A knob's M8 screw locks a sliding bar inside a round steel rail. The rail's wall is too thin to hold the thread, so this piece carries it.
- Rail: 32 mm outside, wall 1.3 mm at this place, with an 11.1 mm round hole square to its axis.
- A plastic bush fills the rail from a radius of 14.7 mm inward and must not be touched.
- The screw runs through the middle of the hole. Tightened by hand with about 2 N m, it presses on the bar with some 1.2 kN.
- The knob's hub comes down to 33.5 mm from the rail's axis.
- The piece stays on the rail for good and is wiped with disinfectant.
- 400 a year.

The wall is about one pitch of an M8 thread thick, so the thread needs a body of its own. I turn it from mild steel bar and tap it, because that welds readily to the rail and can be plated with it.

It is 14 mm in diameter, which leaves 3 mm round the thread, and stands 10 mm high. That is 7.5 mm short of the knob's hub. An 11 mm spigot drops into the rail's hole and centres the piece for welding. The spigot is 1.1 mm long and ends 0.2 mm outside the bush. With it the thread is 11 mm long, more than its own diameter. The flat underside touches the round rail along its crown only; the gap at the sides takes the weld.

CAD program (CadQuery, mm):

```python
"""Clamp boss. z = 0 is its underside, on the rail's crown 16 mm from the rail's axis; z runs out toward the knob."""

import cadquery as cq

CLAMP_BOSS, CLAMP_SPIGOT_L = (14, 10, 11), 1.1  # diameter, height, spigot


def turned(points):
    """Revolves a half section of (radius, z) points."""
    return cq.Workplane("XZ").polyline(points).close().revolve(360, (0, 0, 0), (0, 1, 0))


def clamp_boss_section():
    d, h, spigot = CLAMP_BOSS
    return [(4, -CLAMP_SPIGOT_L), (spigot / 2, -CLAMP_SPIGOT_L), (spigot / 2, 0), (d / 2, 0), (d / 2, h - 0.5), (d / 2 - 0.5, h), (4, h)]


result = turned(clamp_boss_section())
```
